This lower half of a cheap, single-use box carries a biopsy sample through formalin, ethanol, xylene and 65 °C wax, then backs the wax block. Sizes in mm from the underside's centre, z up, label at −y.

- Outside 28.5 x 40, up to 1.5 more at the rear above z 4; clamped front to rear below that, 30 N.
- Front: flat print field, 6.0 x 25.7, at 45 degrees.
- The lid rests at z 6. It turns on two R0.7 domes, tips at x ±13.65, y −10.1, z 5, which snap in and out from above. Its front sweeps R1.9 about them.
- The lid's hook, 3.2 wide, hangs at y 20.2; its barb reaches y 19.6, shoulder at z 4.3 to 4.45.
- Lid ribs hang to z 4, back faces at y 18.9, from x ±3.2 outward.
- Lid skirts hang inside the side walls, outer faces at x ±13.05. They carry the domes, and reach down to z 2.2 there.
- Sample 25 x 20 x 3, with no way out over 1.25 wide; floor 25% open.
- Must sink.
- 10,000,000 a year.

Acetal sinks in all these liquids, withstands them and springs well enough for snaps. Injection moulding forms everything in one shot.

The 0.8 mm floor has 224 pores, at most 1.1 mm wide at the narrow end, which leave it about a third open. The label wall is also 0.8 mm, over a hollow, because a solid wedge would sink and spoil the print face. Four vents let air out as wax fills the hollow.

Each side wall has a ball socket 1 mm below the rim. A funnel above it leads the dome in and leaves a lip that the dome's tip passes by 0.3 mm.

The barb reaches inside the rear face, so it enters a recess and catches under a bar, with 0.38 mm of overlap. The recess breaks through the 0.8 mm wall, and a walled pocket keeps the sample from that window. Steel from above and below meets there at 3 degrees, so no slide is needed.

The part in build123d (millimetres):

```python
"""Base."""

from math import radians, tan
from build123d import *

WIDTH = 28.5  # with LENGTH, the standard cassette footprint that base moulds, microtome clamps and printer hoppers take
SHEET = 0.8
DRAFT, SHUT_DRAFT = 0.6, 3  # on walls; on pore pins and where steel passes steel
EDGE_R = 0.3
PORE, PITCH, CROSS = 1.1, 1.85, 1.3  # square pores at their narrow end, and the solid cross between their four fields
COLUMNS, ROWS = 7, 8  # in each field
PIN_L = 1.5  # length of the square pins that form the pores
BOSS_D, BOSS_H, GATE_D = 2.9, 0.7, 0.8  # the dome lies opposite the gate
DIMPLE_D = 1.8
DIMPLE_DEPTH, PIP_DEPTH = 0.25, 0.1  # the gate's pip ends below the face
MARK_D, MARK_DEPTH, CROSS_MARK = 1.2, 0.05, 9.3  # ejector marks
LENGTH, HEIGHT, WALL, CORNER_R = 40, 6, 1, 0.6
GRID_Y = 4
BEVEL_W, BEVEL_H = 0.3, 0.2  # on the side rims: a round edge would lock the walls in the core as the sockets strip
LABEL_ANGLE, TOE = 45, 0.7  # the 45 degree face of cassette printers, with room for their 6 x 25.7 print field
CHAMBER_FRONT, FRONT_LEAN, REAR_DROP, FLOOR_R = -12.3, 6, 0.5, 0.2
HOLLOW_REAR, WEB_X, WEB_T, WEB_Z = -13.05, 7.4, 0.9, 2  # hollow behind the label and its two webs
VENT_W, VENT_L, VENT_PITCH = 1.2, 1.1, 2.1
LUG_W, LUG_OUT, LUG_H, LUG_R = 3.8, 1, 1.5, 0.8
POCKET_W, POCKET_L, POST_D = 5.7, 3.5, 1.3
POCKET_WALL = 0.8  # 0.6 would not fill
POCKET_DROP = 0.1  # under the rims, so that the rims stop the lid
RECESS_W, RECESS_DEPTH, CATCH_Z = 3.9, 0.9, 4.5  # recess and window under the catch bar
SILL_Z = 2.8  # the wall under the window holds wax to this height; a higher one would stop the hook rocking in
SILL_T = 0.8  # a thinner one would not fill; the pocket's two pores are shorter for it
FLOOR_MARK_X, LEDGE_MARK, LUG_MARK_X = 6.4, (12.4, -13.5), 11.6
PIVOT_Y = -10.1
PIVOT_DROP = 1  # below the rim
DOME_H = 0.6
SOCKET_R, NIP = 0.75, 0.05  # a dome lies in its socket, 0.3 behind the upper lip; its tip rubs the floor and brakes the lid
LEAD_L, LEAD = 2, 0.25  # the funnel that leads a dome in, at the rim
LEAD_ANGLE = 18  # it narrows to the socket's mouth
PLAY = 0.2  # a side, between the lid's skirts and hook and the walls
REAR, INSIDE, PIVOT_Z = LENGTH / 2, WIDTH / 2 - WALL, HEIGHT - PIVOT_DROP
FOOT = HEIGHT * tan(radians(DRAFT))  # what the draft adds over the full height
PORE_MOUTH = PORE + 2 * PIN_L * tan(radians(SHUT_DRAFT))
LEDGE_FRONT = -REAR + (HEIGHT - TOE) / tan(radians(LABEL_ANGLE))
LABEL_FACE = Plane((0, LEDGE_FRONT, HEIGHT), z_dir=(0, -tan(radians(LABEL_ANGLE)), 1))
POCKET_FRONT, POCKET_Z = REAR - POCKET_L, HEIGHT - POCKET_DROP
SKIRT_X = INSIDE - PLAY
SPAN_X = SKIRT_X + DOME_H
LEAD_R = (LEAD**2 + LEAD_L**2 / 4) / (2 * LEAD)
FROM_FRONT, FROM_REAR = (Align.CENTER, Align.MIN), (Align.CENTER, Align.MAX)


def level(z):
    return Plane.XY.offset(z)


def both_sides(x, y):
    return [(-x, y), (x, y)]


def extrude_drafted(amount, angle=DRAFT, mode=Mode.ADD):
    """Extrudes the open sketch along z, its sides closing in by the draft angle."""
    prisms = extrude(amount=amount, mode=Mode.PRIVATE)
    start = Plane(prisms.vertices().sort_by(Axis.Z, reverse=amount < 0)[0].center(), z_dir=(0, 0, amount))
    add([p.draft(p.faces() - p.faces().filter_by(Plane.XY), start, angle) for p in prisms.solids()], mode=mode)


def ejector_marks(z, places, d=MARK_D):
    with Locations([(x, y, z) for x, y in places]):
        Cylinder(d / 2, 2 * MARK_DEPTH, mode=Mode.SUBTRACT)


def pore_places(centre_y, skip=()):
    """Four fields round the cross. skip: (column, row), counted from the cross, rows negative toward the front."""
    first = (CROSS + PORE) / 2 - PITCH
    return [place for i in range(1, COLUMNS + 1) for j in range(1, ROWS + 1) for way in (-1, 1) if (i, way * j) not in skip
            for place in both_sides(first + i * PITCH, centre_y + way * (first + j * PITCH))]


def gate_boss(thick):
    """A dome on a disc, which stands on z = 0."""
    with BuildPart() as boss:
        with BuildSketch(Plane.XZ):
            with BuildLine():
                Polyline((0, thick + BOSS_H), (0, 0), (BOSS_D / 2, 0), (BOSS_D / 2, thick))
                TangentArc((0, thick + BOSS_H), (BOSS_D / 2, thick), tangent=(1, 0))
            make_face()
        revolve(axis=Axis.Z)
    return boss.part


def gate_dimple():
    """The hollow round the gate's pip, sunk into a face at z = 0."""
    with BuildPart() as dimple:
        with BuildSketch(Plane.XZ):
            Polygon((0, 0), (DIMPLE_D / 2, 0), (DIMPLE_D / 2 - DIMPLE_DEPTH, DIMPLE_DEPTH), (GATE_D / 2 + PIP_DEPTH, DIMPLE_DEPTH),
                    (GATE_D / 2, PIP_DEPTH), (0, PIP_DEPTH), align=None)
        revolve(axis=Axis.Z)
    return dimple.part


def ball_ends(r, span):
    """Two half balls on the x axis, whose tips lie at -span and +span."""
    with BuildPart() as balls:
        with BuildSketch():
            with Locations(both_sides(span - r, 0)):
                Circle(r)
            Rectangle(2 * (span - r), 2 * r, mode=Mode.SUBTRACT)
            split(bisect_by=Plane.XZ)
        revolve(axis=Axis.X)
    return balls.part


def catch_recess():
    """The hook's recess in the rear wall. Where it breaks into the pocket it leaves a window under the catch bar."""
    with BuildPart() as recess:
        with BuildSketch(), Locations((0, REAR - RECESS_DEPTH - FOOT)):
            Rectangle(RECESS_W, 2 * RECESS_DEPTH, align=FROM_FRONT)
        extrude_drafted(CATCH_Z)
        split(bisect_by=Plane((0, REAR - SHEET - FOOT / 2, CATCH_Z), z_dir=(0, 1, -tan(radians(SHUT_DRAFT)))))
    return recess.part


with BuildPart() as lug:
    with BuildSketch(level(HEIGHT)), Locations(((WIDTH - LUG_W) / 2, REAR + LUG_OUT)):
        RectangleRounded(LUG_W, 3 * LUG_OUT, LUG_R, align=FROM_REAR)
    extrude_drafted(-LUG_H)
    fillet(lug.edges().group_by(Axis.Z)[0], 2 * EDGE_R)

with BuildPart() as chamber:
    with BuildSketch(level(HEIGHT)), Locations((0, REAR - SHEET)):
        Rectangle(2 * INSIDE, LENGTH, align=FROM_REAR)
    extrude_drafted(SHEET - HEIGHT)
    split(bisect_by=Plane((0, CHAMBER_FRONT, HEIGHT), z_dir=(0, 1, tan(radians(FRONT_LEAN)))))
    fillet(chamber.edges().group_by(Axis.Z)[0], FLOOR_R)
    with BuildSketch(level(HEIGHT)), Locations((0, REAR)):  # the rear wall stands lower than the sides
        Rectangle(2 * INSIDE, 4 * LUG_OUT)
    extrude_drafted(-REAR_DROP)

with BuildPart() as hollow:  # behind the label, open underneath, with a web between each pair of vents
    with BuildSketch(), Locations((0, HOLLOW_REAR + FOOT)):
        Rectangle(2 * INSIDE, HOLLOW_REAR + REAR - SHEET, align=FROM_REAR)
    extrude_drafted(HEIGHT - SHEET)
    split(bisect_by=LABEL_FACE.offset(-SHEET), keep=Keep.BOTTOM)
    with BuildSketch(level(HEIGHT - SHEET)), Locations(both_sides(WEB_X, -REAR)):
        Rectangle(WEB_T, REAR, align=FROM_FRONT)
    extrude_drafted(WEB_Z + SHEET - HEIGHT, mode=Mode.SUBTRACT)

with BuildPart() as pocket:  # walls and two corner posts; its back is the catch bar
    with BuildSketch():
        with Locations((0, POCKET_FRONT - FOOT)):
            Rectangle(POCKET_W + 2 * FOOT, 2 * POCKET_L, align=FROM_FRONT)
        with Locations(both_sides((POCKET_W - POCKET_WALL) / 2, POCKET_FRONT + POCKET_WALL / 2)):
            Circle(POST_D / 2 + FOOT)
    extrude_drafted(POCKET_Z)
    split(bisect_by=Plane((0, REAR, HEIGHT), z_dir=(0, -HEIGHT, FOOT)))
    with BuildSketch(level(HEIGHT)), Locations((0, REAR - SHEET)):
        Rectangle(POCKET_W - 2 * POCKET_WALL, POCKET_L - POCKET_WALL - SHEET, align=FROM_REAR)
    extrude_drafted(-HEIGHT, mode=Mode.SUBTRACT)
    with BuildSketch(), Locations((0, REAR - RECESS_DEPTH - SILL_T)):  # under the window the wall is set inward
        Rectangle(POCKET_W - POCKET_WALL, 2 * SILL_T, align=FROM_FRONT)
    extrude_drafted(SILL_Z)

with BuildPart() as base:
    with BuildSketch(level(HEIGHT)):
        RectangleRounded(WIDTH, LENGTH, CORNER_R)
    extrude_drafted(-HEIGHT)
    split(bisect_by=LABEL_FACE, keep=Keep.BOTTOM)
    add([lug.part, lug.part.mirror(Plane.YZ)])
    rim = base.faces().sort_by(Axis.Z)[-1]
    chamfer([e for e in rim.edges() if abs(e.center().X) > INSIDE], BEVEL_W, BEVEL_H, reference=rim)
    fillet(base.faces().filter_by(LABEL_FACE).edges(), EDGE_R)
    fillet(base.edges().group_by(Axis.Z)[0], EDGE_R)
    add([chamber.part, hollow.part], mode=Mode.SUBTRACT)

    # Pivot sockets, each under a funnel
    add(Pos(0, PIVOT_Y, PIVOT_Z) * ball_ends(SOCKET_R, SPAN_X - NIP), mode=Mode.SUBTRACT)
    with BuildSketch(level(HEIGHT)), Locations(both_sides(INSIDE + LEAD - LEAD_R, PIVOT_Y)):
        Circle(LEAD_R)
    extrude_drafted(-PIVOT_DROP, LEAD_ANGLE, Mode.SUBTRACT)

    ejector_marks(SHEET, both_sides(FLOOR_MARK_X, GRID_Y) + [(0, GRID_Y - CROSS_MARK), (0, GRID_Y + CROSS_MARK)])
    ejector_marks(HEIGHT, both_sides(*LEDGE_MARK))
    ejector_marks(HEIGHT - REAR_DROP, both_sides(LUG_MARK_X, REAR))

    # Vents in the ledge, and pores that widen toward the chamber
    with BuildSketch(level(HEIGHT)), Locations(both_sides(WEB_X, HOLLOW_REAR)), GridLocations(VENT_PITCH, 0, 2, 1):
        Rectangle(VENT_W, VENT_L, align=FROM_REAR)
    extrude_drafted(-SHEET, SHUT_DRAFT, Mode.SUBTRACT)
    with BuildSketch(level(PIN_L)), Locations(pore_places(GRID_Y)):
        Rectangle(PORE_MOUTH, PORE_MOUTH)
    extrude_drafted(-PIN_L, SHUT_DRAFT, Mode.SUBTRACT)
    add([Pos(0, GRID_Y) * gate_boss(SHEET), pocket.part])
    add([catch_recess(), Pos(0, GRID_Y) * gate_dimple()], mode=Mode.SUBTRACT)

result = base.part
```
